The supply side of a switchboard's neutral is a vertical run of two equal conductors, 12.7 mm apart, that share up to 1600 A. Heights count from the middle of the joint with a removable link at the bottom. A bonding jumper joins at 248.4 mm and a cable lug at 385.6 mm. All three joints use four M12 bolts on a 44.45 mm square, and the lug's face is 101.6 mm wide. M10 bolts fix the run to insulators at 88.4 and 545.6 mm. The nearest phase conductor's edge is 101.6 mm from the centre line, and 25.4 mm of air must remain. Copper may carry at most 1.55 A/mm². The shop needs 2000 pieces a year for dry indoor use.

All the joints lie on one straight line in one plane, so a straight length of flat bar will do, sawn and drilled in a jig.

Two bars of 101.6 x 6.35 mm give 1290 mm², or 1.24 A/mm² at 1600 A. The width matches the lug's face, so the whole face conducts. It also leaves 50.8 mm of air to the next phase, twice what is asked.

The bar is 614.6 mm long. It ends 44 mm below the link joint's middle, which leaves 14.6 mm of copper under the lowest holes, and 25 mm above the top insulator bolt. Twelve 14.3 mm holes serve the three joints and two 11 mm holes the insulators.

Tin plating keeps the bolted faces from oxidising. The bar is symmetrical about its centre line, so one part serves as front and rear conductor.

CAD program (CadQuery, mm):

```python
"""Upper neutral."""

import cadquery as cq

PITCH = 38.1
HEIGHT = 61 * PITCH
BASE_H = PITCH
MID_Z = (HEIGHT + BASE_H) / 2
M10_CLEAR = 11
HIGH_LEVEL, LUG_LEVEL = (n * PITCH for n in (34, 46))  # from the floor to the lower edges of the channels that carry the insulators
CHANNEL_H = 76.2
BAR_W = 101.6
BAR_T = 6.35
NEMA_PITCH, NEMA_HOLE, LAP = 44.45, 14.3, 88  # NEMA four-hole pad
LINE_POST_Z, NEUTRAL_POST_Z = LUG_LEVEL + CHANNEL_H / 2, HIGH_LEVEL + CHANNEL_H / 2
SPACER_REACH = 160
BAR_END = 25
LUG_Z = LINE_POST_Z - SPACER_REACH
BOND_Z = NEUTRAL_POST_Z + SPACER_REACH
LINK_HALF = 64


def grid(xs, ys):
    return [(x, y) for x in xs for y in ys]


def both(size, about=0):
    return about - size, about + size


def nema_pad(x, y):
    return grid(both(NEMA_PITCH / 2, x), both(NEMA_PITCH / 2, y))


def make_flat_bar(start, end, pads, posts, t=BAR_T):
    """A bar along y with NEMA four-hole pads and holes for insulator bolts."""
    return (
        cq.Workplane("XY", origin=(0, (start + end) / 2, 0))
        .box(BAR_W, end - start, t)
        .faces(">Z")
        .workplane(origin=(0, 0, 0))
        .pushPoints([point for y in pads for point in nema_pad(0, y)])
        .hole(NEMA_HOLE)
        .pushPoints(grid([0], posts))
        .hole(M10_CLEAR)
    )


foot = MID_Z + LINK_HALF

result = make_flat_bar(-LAP / 2, LINE_POST_Z + BAR_END - foot, (0, BOND_Z - foot, LUG_Z - foot), (NEUTRAL_POST_Z - foot, LINE_POST_Z - foot))
```
